On top of an indexer's fixed hollow column sits a cap. It holds down the upper table bearing and carries the customer's stationary tooling. Heights are from the machine bed.

The column ends at 177 mm: Ø70 outside, a Ø44 recess 8 mm deep, a 40 mm bore and eight M6 threads on Ø54, the first at 22.5°. The bearing's inner ring, bore 70, rises to 180 mm. A loose ring, 70.2 × 82, lies on it and is ground 1.4 to 2.2 mm thick to set the preload, so the cap itself must always seat at the same height.

Round the cap turns the table's hub, at up to 13 rpm. It holds an 85 × 105 × 12 seal from 187 to 199 mm, where the hub ends.

Tooling needs eight M8 on Ø70, the first at 0°, and at least 35 mm clear through the middle. 600 a year, indoors.

Three jobs meet here: clamping a bearing, running a seal and carrying tooling. All follow the axis, so the cap is turned from C45. The seal's track and the face that seats on the column are ground.

The cap is screwed hard onto the column's end. The preload then depends on the ground ring, and tightening the screws further can't change it. A spigot just under Ø70, 5 mm high, reaches through that ring into the bearing and keeps the ring central. A smaller one, 7 mm long, centres the cap in the Ø44 recess.

The outside is Ø85 for the seal. The top stands at 200 mm, 1 mm above the turning hub, so a tooling plate can't rub on it. The M6 heads are sunk so that the plate lies flat on the cap. The M8 threads are 12 mm deep, and their drill points stop 2 mm above the shoulder that presses on the ring. The bore is 40 mm, as in the column.

CAD program (FreeCAD, mm):

```python
"""Post cap. The solid's z = 0 is its seat on the column's end, 177 above the machine bed; the heights below are from the bed."""

import math
import FreeCAD as App
import Part
from FreeCAD import Vector

SLIP = 0.03  # under size: pilot or sliding seat
PITCH = {2.5: 0.45, 3: 0.5, 4: 0.7, 5: 0.8, 6: 1, 8: 1.25, 10: 1.5, 16: 1.5}  # ISO 261; M16 is fine
TAP_DRILL = {2.5: 2.05, 3: 2.5, 4: 3.3, 5: 4.2, 6: 5, 8: 6.8, 10: 8.5, 16: 14.5}
CLEAR = {3: 3.4, 4: 4.5, 5: 5.5, 6: 6.6, 8: 9, 10: 11}  # ISO 273
COUNTERBORE = {3: (6, 3.2), 4: (8, 4.5), 5: (9.5, 5.5), 6: (11, 6.5), 8: (15, 9)}  # across and deep, for ISO 4762 heads
TABLE_BEARING = (70, 100, 20)  # ISO 355 32914
HUB_SEAL = (85, 105, 12)  # DIN 3760
TOOLING_THREAD = (8, 12)
CAP_TOP, CAP_HOLE_CIRCLE, CAP_SCREW_CIRCLE, POST_BORE = 200, 70, 54, 40
POST_TOP = 177
CAP_PILOT = 44
CAP_PILOT_END = 170
UPPER_CONE_Z = 180
PRELOAD_RING = (70.2, 82, 2)  # ground to between 1.4 and 2.2, as the bearings measure
CAP_SHOULDER = UPPER_CONE_Z + PRELOAD_RING[2]


def spaced(angles):
    """A list of angles, or a count of them evenly spaced from +x."""
    return [360 * k / angles for k in range(angles)] if isinstance(angles, int) else angles


def on_circle(d, angles, z=0):
    """Places on a hole circle."""
    return [Vector(d / 2 * math.cos(math.radians(a)), d / 2 * math.sin(math.radians(a)), z) for a in spaced(angles)]


def between(count):
    """Evenly spaced angles that straddle the x axis."""
    return [360 * (k + 0.5) / count for k in range(count)]


def half_section(*corners, zero=0):
    """Outline of a turned piece: (diameter, station), with a third size for a chamfer."""
    points = [Vector(c[0] / 2, 0, c[1] - zero) for c in corners]
    outline = []
    for k, corner in enumerate(corners):
        p = points[k]
        if len(corner) == 3:
            for neighbour in (points[k - 1], points[(k + 1) % len(points)]):
                outline.append(p + (neighbour - p).normalize() * corner[2])
        else:
            outline.append(p)
    return Part.Face(Part.makePolygon(outline + outline[:1]))


def turned(section):
    """A half section revolved about the z axis."""
    return section.revolve(Vector(0, 0, 0), Vector(0, 0, 1), 360)


def blind_hole(d, depth, drill, drill_depth):
    """A tapped or reamed hole down from z = 0, with its pilot hole and drill point."""
    return turned(half_section((0, 0), (d, 0), (d, -depth), (drill, -depth), (drill, -drill_depth), (0, -drill_depth - 0.18 * drill)))


def tap(shape, places, d, depth):
    hole = blind_hole(d, depth, TAP_DRILL[d], depth + 2 * PITCH[d])
    return shape.cut([hole.translated(p) for p in places])


def drill(shape, places, d, depth):
    return shape.cut([Part.makeCylinder(d / 2, depth, p - Vector(0, 0, depth)) for p in places])


def counterbore(shape, places, screw, depth):
    shape = drill(shape, places, CLEAR[screw], depth)
    return drill(shape, places, *COUNTERBORE[screw])


CAP_SCREWS, CAP_HOLES = on_circle(CAP_SCREW_CIRCLE, between(8), CAP_TOP - POST_TOP), on_circle(CAP_HOLE_CIRCLE, 8, CAP_TOP - POST_TOP)

height, spigot = CAP_TOP - POST_TOP, TABLE_BEARING[0] - SLIP
cap = turned(half_section(
    (POST_BORE, CAP_PILOT_END), (CAP_PILOT - SLIP, CAP_PILOT_END, 0.5), (CAP_PILOT - SLIP, POST_TOP), (spigot, POST_TOP, 0.5),
    (spigot, CAP_SHOULDER), (HUB_SEAL[0], CAP_SHOULDER, 1), (HUB_SEAL[0], CAP_TOP, 1), (POST_BORE, CAP_TOP, 0.7), zero=POST_TOP))
cap = counterbore(cap, CAP_SCREWS, 6, height + 1)  # 1 mm past the underside
cap = tap(cap, CAP_HOLES, *TOOLING_THREAD)

result = cap
Part.show(result)
```
